- Holds the two side plates of a drone's landing leg apart. Each leg has three, all alike.
- The plates are 2.5 mm thick and stand either side of a 15 mm wide arm, which they must grip. An M3 x 8 screw comes through each plate on the spacer's axis.
- The top spacer crosses 4.5 mm above the arm's upper face. Three motor wires, 1.8 mm thick, run beneath it on the arm.
- The bottom spacer carries a rubber foot that is pushed on from one end and grips its outside.
- Hard landing: 24 N across the bottom spacer, spread over its length.
- Outdoor use in dry weather. 6,000 a year.

At 6,000 a year a plain round part from bar suits the lathe, so this is turned 6061 aluminium, anodised.

It is 14.9 mm long, 0.1 mm less than the arm's width, so that the screws pull the plates onto the arm before they seat on the spacer.

The wires set the diameter. At 5 mm, the spacer's underside is 2.0 mm above the arm and clears them by 0.2 mm. That leaves a 1 mm wall outside the M3 thread. The landing load bends it by 24 x 15 / 8 = 45 N mm, about 4 MPa.

A 2.5 mm hole runs right through and is threaded 7 mm deep from each end. Each screw enters 5.5 mm, so the two never meet. Chamfers of 0.3 mm on both ends help the rubber foot on.

The part in FreeCAD (millimetres):

```python
"""Leg spacer."""

import FreeCAD as App
import Part
from FreeCAD import Vector

ARM_W = 15
SPACER_D, SPACER_L, THREAD_DEPTH = 5, ARM_W - 0.1, 7  # short, so that the leg plates nip the arm
LEAD_IN = 0.3

spacer = Part.makeCylinder(SPACER_D / 2, SPACER_L)
rims = [e for e in spacer.Edges if isinstance(e.Curve, Part.Circle)]
spacer = spacer.makeChamfer(LEAD_IN, rims)

spacer = spacer.cut(Part.makeCylinder(2.5 / 2, SPACER_L))
for z_from, z_to in ((0, THREAD_DEPTH), (SPACER_L - THREAD_DEPTH, SPACER_L)):
    spacer = spacer.cut(Part.makeCylinder(3 / 2, z_to - z_from, Vector(0, 0, z_from)))

result = spacer
Part.show(result)
```
